Lower shell of a robot gripper, holding its controller board. Heights are from the lower rim; angles are about the centre line.

- Below: a three-armed plate, its arm ends on a 120.3 mm circle and its top at 8 mm. Three M5 from below at radius 54, at 30, 150 and 270°; 3 mm pin at radius 47, 270°.
- Above: a 124 mm shell seated at 23 mm, with a 122.2 mm recess 1.5 deep. Three M8 come down at radius 53, at 90, 210 and 330°, ending at 11.5 mm; 3 mm pin at radius 46.4, 90°.
- Board: 82 mm across, three M3 at radius 36.5, same angles as the M8. A hot chip 3.5 mm high hangs under it and needs a 1.5 mm pad.
- Cable gland M10 × 1, 7 mm thread, radial at 180°, height 15 mm. A 3 mm light pipe runs 12 mm beside it, toward 90°, at height 17.9 mm.
- Bending load 11 N m.
- IP40; 300 a year.

The base closes the housing, carries 11 N m and takes heat from one chip, so I use 6061: light, conductive and easy to machine. It is turned from a slug, then pocketed from above and recessed from below. Anodising finishes it.

A 1.8 mm floor lies directly on the plate below. The 120.4 mm recess fits round the plate's arm ends and centres the base. The side wall is also 1.8 mm. A lip of 122 mm enters the shell above and makes a stepped seam against dust.

Threads need more depth than the floor has, so they stand in lugs joined to the wall: 13 mm wide for M8 and 9 mm for M5. The M8 get 13 mm of thread. Three ribs hold the board 5 mm above the floor, which is the chip's 3.5 mm plus the pad's 1.5. A thickened boss behind a flat spot face gives the gland about 7.5 mm of thread. Pocket corners are R6.5 for a stiff cutter.

The model, in build123d:

```python
"""Base."""

from math import cos, dist, radians, sin
from build123d import *

WALL = 1.8  # side wall
EDGE = 0.3  # broken edges and small lead-ins
LEAD_IN = 0.5  # half the chamfer outside the lower rim
SHELL_PLAY = 0.2
PRESS_FIT = 0.03
FLOAT_PLAY = 0.02
REAM_STOCK, REAM_SHORT = 0.2, 0.6  # of a reamed hole's pilot, across and in depth
POCKET_R = 6.5
PITCH = {2: 0.4, 2.5: 0.45, 3: 0.5, 4: 0.7, 5: 0.8, 8: 1.25}
DOWEL_D = 3
DOWEL_IN = 4.5
DOWEL_HOLE = 4  # depth of the hole that slips over a dowel
FLANGE_PILOT_H = 2.5
ADAPTER_T = 5.5
FOOT_R = 54
FOOT_ANGLES = (30, 150, 270)
FOOT_DOWEL_R = 47
BASE_D, BASE_H = 124, 23
LIP_D, LIP_H = 122.2, 1.5  # stepped seam
BASE_FLOOR = 1.8
BOLT_R = 53
BOLT_ANGLES = (90, 210, 330)
LUG_W, LUG_TIPS, BASE_DOWEL_R = 13, (50.5, 51.5, 51.5), 46.4  # the first lug is longer and takes the dowel
FOOT_W, FOOT_TIPS, FOOT_THREAD = 9, (52.5, 52.5, 48), 10.5  # lugs for the M5; the last is longer and takes the dowel
BOARD_SCREW_R, BOARD_RIB_W, BOARD_RIB_H = 36.5, 7, 5  # the board lies on three ribs
CABLE_Z = 15
ENTRY_M = 10
ENTRY_FACE = 61.5
ENTRY_FACE_D = 14
ENTRY_BOSS_AT, ENTRY_BOSS_R = 66, 12
PIPE_D = 3
PIPE_Y = 12
PIPE_FACE = 60.2
PIPE_FACE_D = 5
BOARD_T = 1.6
RECESS_D, RECESS_H = BASE_D - 2 * WALL, FLANGE_PILOT_H + ADAPTER_T
FLOOR_Z = RECESS_H + BASE_FLOOR
BOARD_Z = FLOOR_Z + BOARD_RIB_H
PIPE_Z = BOARD_Z + BOARD_T + PIPE_D / 2
UP, DOWN = (Align.CENTER, Align.CENTER, Align.MIN), (Align.CENTER, Align.CENTER, Align.MAX)
CENTRE = [(0, 0)]
ENTRY_PLACE, PIPE_PLACE = Location((-ENTRY_FACE, 0, CABLE_Z), (0, -90, 0)), Location((-PIPE_FACE, PIPE_Y, PIPE_Z), (0, -90, 0))


def around(radius, *angles):
    return [(radius * cos(radians(a)), radius * sin(radians(a))) for a in angles]


BOLTS = around(BOLT_R, *BOLT_ANGLES)
BOARD_SCREWS = around(BOARD_SCREW_R, *BOLT_ANGLES)
FEET = around(FOOT_R, *FOOT_ANGLES)
FOOT_DOWEL = around(FOOT_DOWEL_R, FOOT_ANGLES[2])
BASE_DOWEL = around(BASE_DOWEL_R, BOLT_ANGLES[0])


def drill(spots, d, start, end):
    """Upright holes from one height to another."""
    with Locations(*[(x, y, (start + end) / 2) for x, y in spots]):
        Cylinder(d / 2, abs(end - start), mode=Mode.SUBTRACT)


def tap(spots, d, start, end):
    """Blind tapped holes; the drill goes two pitches deeper than the thread."""
    drill(spots, d, start, end)
    drill(spots, d - PITCH[d], start, end + 2 * PITCH[d] * (1 if end > start else -1))


def ream(spots, d, start, end):
    """Blind reamed holes; the drill goes a little deeper than the reamer."""
    drill(spots, d, start, end)
    drill(spots, round(d - REAM_STOCK, 1), start, end + REAM_SHORT * (1 if end > start else -1))


def lead_in(spots, d, z, way, size=EDGE):
    """Chamfers the mouths of holes that run up (1) or down (-1) from z."""
    with Locations(*[Location((x, y, z), (90 - 90 * way, 0, 0)) for x, y in spots]):
        Cone(d / 2 + size, d / 2, size, align=UP, mode=Mode.SUBTRACT)


def chamfered(corners):
    """The points of a half section from its corners (r, z) or (r, z, chamfer)."""
    points = []
    for before, (r, z, *size), after in zip([corners[-1], *corners], corners, [*corners[1:], corners[0]]):
        steps = [(n, size[0] / dist((r, z), n[:2])) for n in (before, after)] if size else [(before, 0)]
        points += [(r + (n[0] - r) * t, z + (n[1] - z) * t) for n, t in steps]
    return points


def turn(corners):
    """Adds a half section, revolved about z."""
    with BuildSketch(Plane.XZ) as section:
        with BuildLine():
            Polyline(*chamfered(corners), close=True)
        make_face()
    revolve(section.sketch, Axis.Z)


def round_corners(plan, radius=POCKET_R):
    """Rounds every corner of a pocket's plan for the cutter."""
    way = lambda edge, v: edge.tangent_at(0 if (edge @ 0 - Vector(v)).length < 1e-4 else 1)
    ways = lambda v: [way(e, v) for e in plan.edges() if any((e @ t - Vector(v)).length < 1e-4 for t in (0, 1))]
    for corner in [v for v in plan.vertices() if len(w := ways(v)) == 2 and w[0].cross(w[1]).length > 0.01]:
        fillet(plan.vertices().sort_by_distance(corner)[0], radius)


def lug_room(base=False, ribs=False):
    """The plan of the room round the three M8 lugs; base adds the M5 lugs and the gland's boss, and ribs adds the board's three ribs."""
    lugs = [(angle, tip, LUG_W) for angle, tip in zip(BOLT_ANGLES, LUG_TIPS)]
    lugs += [(angle, tip, FOOT_W) for angle, tip in zip(FOOT_ANGLES, FOOT_TIPS) if base]
    lugs += [(angle, BOARD_SCREW_R, BOARD_RIB_W) for angle in BOLT_ANGLES if ribs]
    with BuildSketch() as room:
        Circle(BASE_D / 2 - WALL)
        for angle, tip, width in lugs:
            with PolarLocations(tip + BASE_D / 4, 1, angle):
                SlotCenterToCenter(BASE_D / 2, width, mode=Mode.SUBTRACT)
        if base:
            with Locations((-ENTRY_BOSS_AT, 0)):
                Circle(ENTRY_BOSS_R, mode=Mode.SUBTRACT)
        round_corners(room)
    return room.sketch


BASE_TOP = BASE_H + LIP_H
BASE_SECTION = [(0, 0), (BASE_D / 2, 0, 2 * LEAD_IN), (BASE_D / 2, BASE_H, EDGE), ((LIP_D - SHELL_PLAY) / 2, BASE_H),
                ((LIP_D - SHELL_PLAY) / 2, BASE_TOP, EDGE), (0, BASE_TOP)]

with BuildPart() as base:
    turn(BASE_SECTION)
    extrude(Pos(Z=BOARD_Z) * lug_room(base=True), amount=BASE_TOP, dir=(0, 0, 1), mode=Mode.SUBTRACT)
    extrude(Pos(Z=FLOOR_Z) * lug_room(base=True, ribs=True), amount=BOARD_RIB_H, dir=(0, 0, 1), mode=Mode.SUBTRACT)
    drill(CENTRE, RECESS_D, 0, RECESS_H)
    lead_in(CENTRE, RECESS_D, 0, 1)
    tap(FEET, 5, RECESS_H, RECESS_H + FOOT_THREAD)
    ream(FOOT_DOWEL, DOWEL_D + FLOAT_PLAY, RECESS_H, RECESS_H + DOWEL_HOLE)
    drill(BOLTS, 8, BASE_TOP, RECESS_H)
    drill(BOARD_SCREWS, 3, BOARD_Z, RECESS_H)
    ream(BASE_DOWEL, DOWEL_D - PRESS_FIT, BASE_TOP, BASE_TOP - DOWEL_IN)
    for place, face, hole in ((ENTRY_PLACE, ENTRY_FACE_D, ENTRY_M), (PIPE_PLACE, PIPE_FACE_D, PIPE_D)):
        with Locations(place):
            Cylinder(face / 2, WALL, align=UP, mode=Mode.SUBTRACT)
            Cylinder(hole / 2, ENTRY_BOSS_R, align=DOWN, mode=Mode.SUBTRACT)

result = base.part
```
